A quadcopter's rotor stands on the end of this straight arm, and its three motor leads run inside. Measured from the inner end, a sleeve of 20.1 mm bore holds the first 30 mm, with an M3 screw entering from below at 4 mm; two clamps of 20 mm bore, each 8 mm wide, sit at 162 and 216 mm, and each has a 3 mm peg entering 1.4 mm from above and another from below. Rubber grommets of 18.5 mm must be squeezed in both ends, the rotor pulls up with 30 N at 189 mm, and 1,600 arms a year work outdoors from -5 to 40 °C.

The arm has to be light, stiff and hollow, so I saw it from roll-wrapped phenolic laminate tube, 20 mm outside and 18 mm inside. The 1 mm wall leaves a bore that squeezes the grommets by 0.5 mm.

Bending is worst where the tube leaves the sleeve, 159 mm from the rotor: 30 × 159 / 270 = 18 MPa. An aluminium tube of the same size would weigh about twice as much.

The length is 221 mm, which ends 1 mm beyond the outer clamp. Five holes of 3.1 mm go through single walls: one for the sleeve's screw and four for the pegs. They set the rotor upright without relying on clamp friction. All are drilled in one jig, because their angle to each other decides how the rotor leans.

CAD program (CadQuery, mm):

```python
"""Arm tube. It stands along Z with its inner end on z = 0, and its underside faces +X.

TUBE_START, ROOT_KEY_AT and MOTOR_AT are measured from a point 20 mm before the inner end.
"""

import cadquery as cq

KEY_HOLE = 3.1  # jig-drilled in the tubes, for the screws and pegs that clock them
TUBE_D, TUBE_WALL, TUBE_START, TUBE_L = 20, 1, 20, 221
ROOT_KEY_AT = 24  # a screw from below enters the tube
MOTOR_AT = 209
CLAMP_PITCH = 54

diameter = TUBE_D
bore = TUBE_D - 2 * TUBE_WALL
length = TUBE_L

root_key = (
    cq.Workplane("YZ")
    .center(0, ROOT_KEY_AT - TUBE_START)
    .circle(KEY_HOLE / 2)
    .extrude(diameter)
)
motor_keys = (
    cq.Workplane("YZ")
    .center(0, MOTOR_AT - TUBE_START)
    .pushPoints([(0, CLAMP_PITCH / 2), (0, -CLAMP_PITCH / 2)])
    .circle(KEY_HOLE / 2)
    .extrude(diameter, both=True)
)

result = (
    cq.Workplane("XY")
    .circle(diameter / 2)
    .circle(bore / 2)
    .extrude(length)
    .cut(root_key)
    .cut(motor_keys)
)
```
